Two sealed ball bearings, 6205, carry each rear wheel of a small sweeper on a fixed axle. Something must keep their inner rings apart while the axle nut clamps them.

- Axle: 25 mm, ground fit.
- Distance between the facing inner rings: 18 mm. It must match the seats in the hub, or the bearings run tight or loose.
- Inner rings: 25 mm bore with 1 mm corners, 33.6 mm outside. The seals and outer rings beyond that turn with the wheel.
- Clamping force from the nut: up to 30 kN.
- It has to slide on by hand, and sits in a closed, greased hub.
- Needed: 200 a year.

The length does the work here: 18 mm, with both faces square, so that the nut's force runs straight through the inner rings. I turn it from free-cutting steel bar, part it off and face it; zinc plating keeps it from rusting before it is fitted.

The outside is 31 mm, which stays inside the 33.6 mm rings and can't touch a turning seal. The bore is 25.3 mm, loose enough to slide over the axle by hand, since it doesn't have to centre anything. Corners are broken by 0.3 mm so that no burr holds the faces apart.

Between the bearings' rounded corners and the spacer's own chamfer, the faces touch from 27 to 30.4 mm across, or 153 mm². Under 30 kN that is 196 MPa, well below the 375 MPa or so that this steel yields at as cold-drawn bar, so the length holds when the nut is tightened.

The model, in CadQuery:

```python
"""Hub spacer."""

import cadquery as cq

HUB_BEARINGS = (32, 65)
B6205 = (25, 52, 15, 33.6)

bore = B6205[0] + 0.3
outside = 31
long = HUB_BEARINGS[1] - HUB_BEARINGS[0] - B6205[2]
edge = 0.3

result = (
    cq.Workplane("XY")
    .circle(outside / 2)
    .circle(bore / 2)
    .extrude(long)
    .faces("<Z or >Z")
    .edges()
    .chamfer(edge)
)
```
